A conveyor of acetal plates slides, loaded, across a row of steel tubes, and each tube needs a replaceable running surface.
- The tube is 40 mm wide and 1,420 mm long. Along its middle it has four M4 threads, 440 mm apart and centred on its length, in a 2.5 mm wall.
- The belt's underside runs level 8 mm above the tube, both ways along it at 0.25 m/s. Its plates are 50.8 mm long, 24 mm of that hollowed by a channel across the underside, and come on from a sprocket shaft 762 mm from the middle at each end.
- One rail may bear 6.1 kN, at worst under a single plate.
- It is fitted at about 20 °C and works from 5 to 40 °C.
- No lubricant. 520 a year.

Acetal plates need something slippery, cheap and softer than themselves to slide on, so the rail is HDPE bar, 30 x 8 mm, sawn to 1,460 mm. On a single plate's 27 mm of contact 6.1 kN presses with 7.6 MPa, which HDPE stands. The last 30 mm at each end slope from 8 down to 4 mm, so an arriving plate climbs on and doesn't strike an edge.

Heat shapes the fastening. HDPE grows about 0.18 mm per metre and degree, far more than steel. Held by four plain holes it would buckle up into the belt. One round hole, 220 mm from the middle, places the rail. The other three are slots that allow 4 mm either way. The farthest is 880 mm from the fixed hole and moves about 3.2 mm over 20 degrees.

All four are countersunk so deep that the M4 heads lie 2 mm under the running face, which leaves that much to wear. Slopes and slots are routed.

The part in CadQuery (millimetres):

```python
"""Wear rail."""

import cadquery as cq

CLEAR = {3: 3.4, 4: 4.5, 5: 5.5, 6: 6.6, 8: 9, 10: 11, 12: 13.5, 14: 15.5, 16: 17.5, 20: 22}  # ISO 273 medium
SUNK_HEAD = 2.24  # ISO 10642, times the thread
RETURN_RAIL = (30, 8)
RETURN_SUNK = 2
WEAR, WEAR_L, WEAR_RAMP, WEAR_SCREWS = RETURN_RAIL, 1460, (30, 4), (4, 440)  # the belt slides on these
WEAR_FIXED, WEAR_SLIDE = 2, 4  # one screw places a rail; the others only just seat, in slots that let the polyethylene grow and shrink


def row(count, pitch):
    return [((k - (count - 1) / 2) * pitch, 0) for k in range(count)]


WEAR_SLOTS = tuple(p for k, p in enumerate(row(*WEAR_SCREWS)) if k != WEAR_FIXED)


def make_slide_rail(section, length, ramp, screws, slots):
    """A polyethylene bar with a slope on each end; its screws lie well under the running face."""
    (w, high), (run, drop) = section, ramp
    half = [(length / 2, 0), (length / 2, high - drop), (length / 2 - run, high)]
    mouth = SUNK_HEAD * 4 + 2 * RETURN_SUNK
    rail = (
        cq.Workplane("XZ")
        .polyline(half + [(-x, z) for x, z in half[::-1]])
        .close()
        .extrude(w / 2, both=True)
    )
    rail = (
        rail.faces(">Z")
        .workplane(origin=(0, 0, high))
        .pushPoints(slots)
        .slot2D(2 * WEAR_SLIDE + CLEAR[4], CLEAR[4])
        .cutThruAll()
    )
    rail = (
        rail.faces(">Z")
        .edges("not (<X or >X or <Y or >Y)")
        .chamfer((mouth - CLEAR[4]) / 2)
    )
    return (
        rail.faces(">Z")
        .workplane(origin=(0, 0, high))
        .pushPoints([p for p in row(*screws) if p not in slots])
        .cskHole(CLEAR[4], mouth, 90)
    )


result = make_slide_rail(WEAR, WEAR_L, WEAR_RAMP, WEAR_SCREWS, WEAR_SLOTS)
```
